- First gear of a toy's drive, fixed on a small motor's shaft.
- Shaft: 1.0 mm in plain diameter, knurled with crests 0.1 mm high a side, standing 4.0 mm out of the motor's face (the datum).
- Mating wheel: 30 teeth, module 0.4, 20° pressure angle, profile shifted inward by 0.35 module, teeth thinned by 0.1 mm for backlash. Its axis is 7.8 mm from the shaft's.
- The wheel's teeth lie 1.7 to 3.1 mm from the datum and float 0.15 mm either way.
- The opening round the shaft is 5.4 mm across.
- Torque 0.15 mN m at stall; 5,400 rpm running, 10,000 rpm free. Light grease.
- 400,000 a year, fitted by hand.

The centre distance settles the teeth: 2 × 7.8 / 0.4 − 30 = 9. So few teeth would be undercut deeply, so the profile is shifted outward by 0.35 module, which matches the wheel. The tip circle is then 4.7 mm, and 0.9 mm of material is left between the roots and the bore.

The tooth load is only 0.15 / 1.8 = 0.08 N. Acetal carries that easily, runs quietly against a plastic wheel and moulds in one shot without cutting teeth.

The width is 2.6 mm. Flush with the shaft's end, the pinion covers 1.4 to 4.0 mm from the motor, so the wheel stays in full mesh wherever it floats. The same length grips the shaft. The bore is 0.99 mm for a press fit on the knurl, with a 0.2 mm chamfer that starts the shaft straight.

The part in CadQuery (millimetres):

```python
"""Motor pinion. z = 0 is its chamfered end toward the motor, 1.4 mm from the motor's face; +z points away from the motor."""

import math
import cadquery as cq

TIGHT = 0.01  # on a shaft's plain diameter; the crests of its knurl, which bite 0.1 a side, are left off
LEAD_IN = 0.2
MODULE = 0.4  # a finer pinion has too thin a wall round its bore
PINION = 9
SHIFT = 0.35
BACKLASH = 0.1
TOPPING = 0.02  # off the wheels' tips, so that the mould fills them
PINION_W = 2.6
SHAFT_D = 1


def tip_radius(count):
    return MODULE * (count / 2 + 1 + SHIFT) if count == PINION else MODULE * (count / 2 + 1 - SHIFT) - TOPPING


def teeth(count):
    """Involute teeth of 20 degrees, one of them along +x. Pinions are shifted out; wheels are shifted in and give the backlash."""
    shift, thinner = (SHIFT, 0) if count == PINION else (-SHIFT, BACKLASH)
    pitch, pressure = MODULE * count / 2, math.radians(20)
    base, root, tip = pitch * math.cos(pressure), pitch - MODULE * (1.25 - shift), tip_radius(count)
    foot, step = max(base, root), 2 * math.pi / count
    middle = foot + (tip - foot) * 0.45

    def involute(r):
        angle = math.acos(min(base / r, 1))
        return math.tan(angle) - angle

    def spread(r):
        thickness = MODULE * (math.pi / 2 + 2 * shift * math.tan(pressure)) - thinner
        return thickness / (2 * pitch) + involute(pitch) - involute(r)

    def spot(r, way, k):
        angle = k * step + way * spread(r)
        return r * math.cos(angle), r * math.sin(angle)

    outline = cq.Workplane("XY").moveTo(*spot(root, -1, 0))
    for k in range(count):
        if k > 0:
            outline = outline.lineTo(*spot(root, -1, k))
        if root < base:
            outline = outline.lineTo(*spot(base, -1, k))
        outline = (
            outline.threePointArc(spot(middle, -1, k), spot(tip, -1, k))
            .lineTo(*spot(tip, 1, k))
            .threePointArc(spot(middle, 1, k), spot(foot, 1, k))
        )
        if root < base:
            outline = outline.lineTo(*spot(root, 1, k))
    return outline.close()


pinion = teeth(PINION).extrude(PINION_W).faces(">Z").workplane().hole(SHAFT_D - TIGHT)

# The lower edge of the bore
result = (
    pinion.faces("<Z")
    .edges(cq.selectors.NearestToPointSelector((0, 0, 0)))
    .chamfer(LEAD_IN)
)
```
